An optical encoder on a servo motor needs a lid that keeps out oil mist and splashes (IP55). Datum: the rear face of the bracket that it closes on; x and y from the shaft's axis.

- The bracket's outline is a 62 mm square with recessed corners. A 2 mm gasket on it must end up 1.6 mm thick.
- Four bosses, 5 mm high and tapped M3, stand at (±25.4, ±12). Each takes an M3 x 35 cap screw with a bonded seal, 5.7 mm across and 1 mm thick, under its head. Ribs 3.4 mm high have outer faces 28.8 mm above and below the axis and 28.7 mm to the sides.
- Inside, a 46.6 mm round board and its folded wires reach 39.7 mm back.
- A 7 mm cable leaves upward, 33 mm back, through a rubber seal at least 20 x 10 mm and 5 mm high.
- A key for screws at (±24.75, ±24.75) passes outside and needs 3 mm of radius, play included.
- Limits: 60 mm back, 48 mm above the axis.
- 20,000 a year.

A deep, closed box with a cable exit suits injection moulding. Glass-filled PBT stands oil, stays stiff over the gasket, and in this grade is flame retardant.

The cover is 40.4 mm long with 2 mm walls. Its section follows the bracket's recessed corners, so the key passes. The sides lean in by 1 mm over the length, which is the mould's draft. Inside, 0.3 mm remains behind the wires.

Four lugs run down the inside and land on the bracket's bosses. They stop the cover 1.6 mm from the bracket, however hard the screws are pulled, so the gasket is squeezed by a fifth and no more. The mouth fits over the ribs with 0.2 mm of play at top and bottom. The screws' holes lead from outside to within the gasket's ring, so the bonded seal under each head must be there to keep water out. 

The cable exit is a raised box, 25.2 x 15 mm, with 1.4 mm walls. Its pocket is 6.2 mm deep for the rubber, above a 7.4 mm hole, and a slide in the mould forms it.

CAD program (CadQuery, mm):

```python
"""Encoder cover. Its mouth lies on z = 0, 1.6 mm behind the bracket's rear face; z points to the rear and y up.
Sizes named Z_... are distances behind the motor's mounting face."""

import math
import cadquery as cq

FRAME = 60
HALF = FRAME / 2
LENGTH = 156.5
FLANGE_T, BODY_L, HOUSING_L, BAND_T, GASKET_GAP = 7, 72.5, 32, 3, 1.6
Z_BODY = FLANGE_T
Z_HOUSING = Z_BODY + BODY_L
Z_BRACKET = Z_HOUSING + HOUSING_L
Z_COVER = Z_BRACKET + BAND_T + GASKET_GAP
COVER_L = LENGTH - Z_COVER
BAND_GROW = 1  # the bracket and the cover's rim stand this far proud of the body
SHELF_EDGE, RECESS_ROOT, FLAT_EDGE = (29.6, 15.6), (20.8, 20.8), (19.3, HALF)  # one recessed corner
ROOT_R, EDGE_R = 4, 1.2
SEAL_T = 1
CAST_R = 0.6  # in the inside corners of castings and mouldings
COVER_WALL, COVER_EDGE, COVER_BOSS_D = 2, 0.8, 6
COVER_DRAFT = math.degrees(math.atan(BAND_GROW / COVER_L))
COVER_BOSS_H = 8  # tops of the bracket's bosses, from its front face, which lies 3 mm before its rear face
COVER_SCREW_L, COVER_SCREW_GRIP, HEAD_WELL_D = 35, 4, 6.2
COVER_SEAT = Z_BRACKET + COVER_BOSS_H - Z_COVER
COVER_HEAD = COVER_SEAT + COVER_SCREW_L - COVER_SCREW_GRIP - SEAL_T
EXIT_W, EXIT_L, EXIT_TOP, EXIT_WALL, EXIT_R, EXIT_BLEND = 25.2, 15, 36.7, 1.4, 3, 0.5
EXIT_FLOOR = HALF + 0.5
Z_CABLE = 147.5
CABLE_D = 7


def corners(x, y):
    return [(x, y), (-x, y), (-x, -y), (x, -y)]


def lean(depth, angle):
    return depth * math.tan(math.radians(angle))


COVER_SCREW_AT = corners(25.4, 12)


def outline(grow, edge=None):
    """The motor's section: a square with four recessed corners, grown all round."""
    right = [(HALF, 0), SHELF_EDGE, RECESS_ROOT, FLAT_EDGE]
    upper = right + [(-x, y) for x, y in right[:0:-1]]
    points = upper + [(-x, -y) for x, y in upper]
    wire = cq.Wire.makePolygon([cq.Vector(x, y, 0) for x, y in points], close=True)
    wire = wire.offset2D(grow, "intersection")[0]
    edges = [v for v in wire.Vertices() if abs(v.Y) > 1 and abs(abs(v.X) - abs(v.Y)) > 3]
    wire = wire.fillet2D(edge or EDGE_R + grow, edges)
    roots = [v for v in wire.Vertices() if abs(abs(v.X) - abs(v.Y)) < 3]
    return wire.fillet2D(ROOT_R - grow, roots)


EXIT_FRONT, CABLE_AT = COVER_L - EXIT_L, Z_CABLE - Z_COVER


def exit_block(inset, root, tip):
    """The cable exit's plan, drawn in by inset and drafted from one height over the axis to another."""
    way = math.copysign(1, tip - root)
    plan = (
        cq.Sketch()
        .rect(EXIT_W - 2 * inset, EXIT_L - 2 * inset)
        .vertices(">Y")
        .fillet(0.6)
        .reset()
        .vertices("<Y")
        .fillet(EXIT_R - inset)
        .reset()
    )
    plane = cq.Plane(origin=(0, root, COVER_L - EXIT_L / 2), xDir=(way, 0, 0), normal=(0, way, 0))
    return cq.Workplane(plane).placeSketch(plan).extrude(abs(tip - root), taper=0.8)


def cover_room():
    """The inside of the cover, less its four screw lugs."""
    x, y = COVER_SCREW_AT[0]
    inside = (
        cq.Workplane("XY")
        .add(outline(BAND_GROW - COVER_WALL, 1.8))
        .toPending()
        .extrude(COVER_L - COVER_WALL, taper=COVER_DRAFT)
        .edges(">Z")
        .fillet(CAST_R)
    )
    for size, root, tip in ((COVER_BOSS_D, COVER_L, COVER_SEAT), (HEAD_WELL_D + 3, COVER_L, COVER_HEAD - COVER_WALL)):
        r = size / 2 + lean(root - tip, 0.6)
        section = cq.Sketch().rect(14, 14).vertices().fillet(r).reset()
        plane = cq.Plane(origin=(0, 0, root), xDir=(1, 0, 0), normal=(0, 0, -1))
        lug = cq.Workplane(plane).placeSketch(section).extrude(root - tip, taper=0.6)
        for sx, sy in corners(1, 1):
            inside = inside.cut(lug.translate((sx * (x + 7 - r), sy * (y + 7 - r), 0)))
    return inside


def cover_pin():
    """The core pins of a screw hole, from inside and from outside, on the z axis."""
    middle = (COVER_SEAT + COVER_HEAD) / 2
    hole_r, well_r = 3.2 / 2, (HEAD_WELL_D - 0.2) / 2
    return (
        cq.Workplane("XZ")
        .polyline(
            [
                (0, COVER_SEAT),
                (hole_r + lean(middle - COVER_SEAT, 0.6), COVER_SEAT),
                (hole_r, middle),
                (hole_r + lean(COVER_HEAD - middle, 0.6), COVER_HEAD),
                (well_r, COVER_HEAD),
                (well_r + lean(COVER_L - COVER_HEAD, 0.8), COVER_L),
                (0, COVER_L),
            ]
        )
        .close()
        .revolve(360, (0, 0, 0), (0, 1, 0))
    )


def make_encoder_cover():
    cover = (
        cq.Workplane("XY")
        .add(outline(BAND_GROW))
        .toPending()
        .extrude(COVER_L, taper=COVER_DRAFT)
        .edges(">Z")
        .fillet(COVER_EDGE)
    )
    cover = cover.union(exit_block(0, HALF - 1, EXIT_TOP)).edges(">Y").fillet(EXIT_BLEND)

    # a blend runs along the foot of the exit's front
    root = HALF + BAND_GROW - lean(EXIT_FRONT, COVER_DRAFT)
    blend = (
        cq.Sketch()
        .polygon([(-0.3, -1), (lean(1, COVER_DRAFT), -1), (0, 0), (1, 0.05), (-0.3, 0.5), (-0.3, -1)])
        .vertices(cq.selectors.NearestToPointSelector((0, 0, 0)))
        .fillet(EXIT_BLEND)
        .reset()
    )
    cover = cover.union(
        cq.Workplane("YZ", origin=(0, root, EXIT_FRONT)).placeSketch(blend).extrude(EXIT_W / 2 - 0.6, both=True)
    )

    cover = cover.cut(cover_room())
    pin = cover_pin()
    for x, y in COVER_SCREW_AT:
        cover = cover.cut(pin.translate((x, y, 0)))
    cover = cover.cut(exit_block(EXIT_WALL, EXIT_TOP, EXIT_FLOOR))
    cable_hole = (
        cq.Workplane("XZ", origin=(0, EXIT_FLOOR, CABLE_AT)).circle(CABLE_D / 2 + 0.2).extrude(2 * COVER_WALL)
    )
    return cover.cut(cable_hole)


result = make_encoder_cover()
```
